At the bottom end of a toy's upright flywheel shaft, a pinion has to drive a crown gear at a third of its speed. The shaft is 2.0 mm across. Taking its end as the datum, the flywheel's hub must finish with its lower face exactly 4.5 mm above, and nothing else sets that height. That face bears the scar of the hub's moulding gate, beside the shaft. The crown has 30 teeth of module 0.5 and 20°; its axis crosses the shaft's line 5 mm below the datum. Its teeth mesh from 2.2 to 3.3 mm above the datum, with tips 2.2 mm and roots 3.5 mm from the shaft's axis. A fixed boss crosses 2.8 mm below the datum. It turns at 8,000 rpm with up to 0.3 mN m plus friction, in light grease. 100,000 are needed a year.

A third of the speed from 30 teeth means 10 teeth here. So few would be heavily undercut, so they are shifted outward by 0.3 of a module. The tips are 6.3 mm across and stay 0.35 mm off the crown's roots.

The pinion also sets the flywheel's height. Its bore is blind and 4.5 mm deep: pressed on until the shaft bottoms, its upper face pushes the hub to the right place and then backs it. The closed end is 0.9 mm thick, which leaves 1.9 mm to the boss.

The bore is 1.95 mm, 0.05 mm tight on the shaft. About 1 mm of wall remains under the tooth roots to hold that grip. A 0.6 mm chamfer at the mouth leads the shaft in and clears the gate's scar on the hub, so that the faces meet flat.

With grease, acetal runs well against a plastic crown. The part is injection moulded with its gate in the middle of the closed end, so the teeth fill evenly.

CAD program (FreeCAD, mm):

```python
"""Motor pinion. It is pressed on until the shaft bottoms in it, at z = 0, and so pushes the flywheel to its place."""

import FreeCAD as App
import Part
from FreeCAD import Vector
from math import acos, cos, degrees, pi, radians, sin, tan

LEAD = 0.3  # lead-in chamfers
MODULE, PRESSURE_ANGLE, SHIFT, BACKLASH = 0.5, 20, 0.3, 0.1  # the backlash comes off the wheels' teeth
PINION_TEETH = 10
MOTOR_PINION_W = 4.5
MOTOR_PINION_FLOOR = 0.9
MOTOR_PINION_BORE = 1.95  # as toy pinions for a 2 mm shaft have it; the gear's tool holds it to 0.02


def polar(radius, angle):
    return Vector(radius * cos(radians(angle)), radius * sin(radians(angle)), 0)


def bore(d, z0, z1, lead=LEAD):
    """A cored hole, d across, its mouth at z0 chamfered."""
    inside = z0 + lead if z1 > z0 else z0 - lead
    corners = [(0, z0), (d / 2 + lead, z0), (d / 2, inside), (d / 2, z1), (0, z1), (0, z0)]
    section = Part.Face(Part.makePolygon([Vector(r, 0, z) for r, z in corners]))
    return section.revolve(Vector(0, 0, 0), Vector(0, 0, 1), 360)


def tooth_half_angle(teeth, shift, radius):
    """Half the angle that an involute tooth takes at that radius, in radians."""
    nominal = radians(PRESSURE_ANGLE)
    here = acos(min(MODULE * teeth / 2 * cos(nominal) / radius, 1))
    thinning = 0 if teeth == PINION_TEETH else BACKLASH
    return (pi / 2 + 2 * shift * tan(nominal) - thinning / MODULE) / teeth + tan(nominal) - nominal - tan(here) + here


def gear_outline(teeth):
    """Involute spur teeth; pinions are shifted out, and their wheels in by as much."""
    shift = SHIFT if teeth == PINION_TEETH else -SHIFT
    root, tip = MODULE * (teeth / 2 - 1.25 + shift), MODULE * (teeth / 2 + 1 + shift)
    start = max(root, MODULE * teeth / 2 * cos(radians(PRESSURE_ANGLE)))
    middle = (start + tip) / 2

    def spot(tooth, side, radius):
        return polar(radius, tooth * 360 / teeth + side * degrees(tooth_half_angle(teeth, shift, radius)))

    edges = []
    for k in range(teeth):
        if start > root:
            edges.append(Part.LineSegment(spot(k, -1, root), spot(k, -1, start)).toShape())
        edges.append(Part.Arc(*[spot(k, -1, r) for r in (start, middle, tip)]).toShape())
        edges.append(Part.LineSegment(spot(k, -1, tip), spot(k, 1, tip)).toShape())
        edges.append(Part.Arc(*[spot(k, 1, r) for r in (tip, middle, start)]).toShape())
        if start > root:
            edges.append(Part.LineSegment(spot(k, 1, start), spot(k, 1, root)).toShape())
        edges.append(Part.LineSegment(spot(k, 1, root), spot((k + 1) % teeth, -1, root)).toShape())
    return Part.Face(Part.Wire(edges))


pinion = gear_outline(PINION_TEETH).extrude(Vector(0, 0, MOTOR_PINION_FLOOR + MOTOR_PINION_W))
pinion.translate(Vector(0, 0, -MOTOR_PINION_FLOOR))
pinion = pinion.cut(bore(MOTOR_PINION_BORE, MOTOR_PINION_W, 0, lead=2 * LEAD))  # the wide chamfer clears the gate's scar on the flywheel's hub

result = pinion
Part.show(result)
```
